Inside a wheel motor, one short shaft joins the rotor, a brake and a sun gear. Distances run from the rear face of its bearing pair, positive toward the gear. Two bearings with 15 mm bores, bonded on, fill 0 to 14 mm. The gear's blind bore, 12 mm with a flat 4.53 mm from the axis, covers 14.6 to 20.8 mm. An aluminium rotor hub with a 14 mm bore lies from −7 to −1.5 mm. The brake's disc hub, 12 mm with the same flat, lies from −24 to −9.5 mm and must slide. The motor gives 4.3 N·m steadily and 10.5 at peak, the brake holds 8, and direction changes often. Windings may reach 120 °C. 600 shafts a year.

The bores fix the diameters: 10.5 N·m in a round 12 mm section is only about 31 MPa, with ample room for a flat. The real task is to keep reversing torque from working the joints loose.

The shaft is C45, turned from bar in two chuckings and blackened. A collar of 18 mm, 1.5 mm wide, separates the bearings from the rotor hub and locates both. Behind it a knurl of 14.05 mm takes the hub. Over 100 K aluminium grows about 0.017 mm more than steel on this diameter, so the 0.05 mm of interference survives the heat.

The gear's seat is ground to 12.03 mm for a press fit, so that its flat doesn't hammer to and fro. The brake's end is 11.96 mm and lets the disc hub slide. Both flats are milled 1.5 mm deep. The bearing journal is 14.97 mm, which leaves a film for the retaining compound.

The part in build123d (millimetres):

```python
"""Rotor shaft, along Z with the gear's end up. The rear face of the bearing pair, from which the brief measures, lies at z = -43."""

import math
from build123d import *

BEARING = {6005: (25, 47, 12), 6201: (12, 32, 10), 6203: (17, 40, 12), 6902: (15, 28, 7)}  # ISO 15: bore, outside, width
BOND = 0.015  # gap for retaining compound
HOUSING_FLOOR = -29
SHIELD_FACE = -75
BRAKE_SHAFT_D = 12
SUN_SHAFT_D = 12
FLAT_DEEP = 1.5
ROTOR_BEARING, ROTOR_WEB, HUB_BORE = -43, (-50, -44.5), 14
GEAR_S = (-20, -6)
SUN_SHOULDER, SUN_WEB = GEAR_S[0] - 0.2, 2  # the web joins the sun's pinion to its hub, over the shaft's end


def polar(r, degrees, about=(0, 0)):
    return about[0] + r * math.cos(math.radians(degrees)), about[1] + r * math.sin(math.radians(degrees))


def heading(a, b):
    return math.degrees(math.atan2(b[1] - a[1], b[0] - a[0]))


def chamfered(profile):
    """A lathe profile of (radius, z) corners; a third number is that corner's chamfer."""
    points = []
    for before, corner, after in zip([profile[-1], *profile], profile, [*profile[1:], profile[0]]):
        here = corner[:2]
        points += [polar(corner[2], heading(here, other), here) for other in (before, after)] if len(corner) > 2 else [here]
    return points


def outline(points, plane=Plane.XY):
    """A closed outline; a third number is that corner's radius."""
    with BuildSketch(plane) as sketch:
        with BuildLine():
            Polyline(*[p[:2] for p in points], close=True)
        make_face()
        for x, y, radius in (p for p in points if len(p) > 2):
            fillet(sketch.vertices().sort_by_distance((x, y, 0))[0], radius)
    return sketch.sketch


def lathe_section(profile):
    return outline(chamfered(profile), Plane.XZ)


ROTOR_JOURNAL_R = BEARING[6902][0] / 2 - BOND
SHAFT_ENDS = (SHIELD_FACE + 8, SUN_SHOULDER - SUN_WEB)
KNURL_D = HUB_BORE + 0.05  # the hub is pressed over a knurl, and holds when it is hot
SUN_SEAT_D = SUN_SHAFT_D + 0.03  # ground; the sun is pressed on, so that its flat never works to and fro
SHAFT_PROFILE = [(0, SHAFT_ENDS[0]), (BRAKE_SHAFT_D / 2 - 0.02, SHAFT_ENDS[0], 0.5), (BRAKE_SHAFT_D / 2 - 0.02, ROTOR_WEB[0] - 1),
                 (KNURL_D / 2, ROTOR_WEB[0] - 1, 0.5), (KNURL_D / 2, ROTOR_WEB[1]), (9, ROTOR_WEB[1]), (9, ROTOR_BEARING), (ROTOR_JOURNAL_R, ROTOR_BEARING),
                 (ROTOR_JOURNAL_R, HOUSING_FLOOR, 0.5), (SUN_SEAT_D / 2, HOUSING_FLOOR), (SUN_SEAT_D / 2, SHAFT_ENDS[1], 0.5), (0, SHAFT_ENDS[1])]
SHAFT_FLATS = [(BRAKE_SHAFT_D / 2 - FLAT_DEEP, SHAFT_ENDS[0], ROTOR_WEB[0] - 2),
               (SUN_SHAFT_D / 2 - FLAT_DEEP, SHAFT_ENDS[1], HOUSING_FLOOR + 0.5)]  # from the axis, tip, root

with BuildPart() as shaft:
    revolve(lathe_section(SHAFT_PROFILE), Axis.Z)
    for off, tip, root in SHAFT_FLATS:  # for the brake's hub and the sun gear
        with Locations((off + 2, 0, (tip + root) / 2)):
            Box(4, SUN_SHAFT_D, abs(tip - root), mode=Mode.SUBTRACT)

result = shaft.part
```
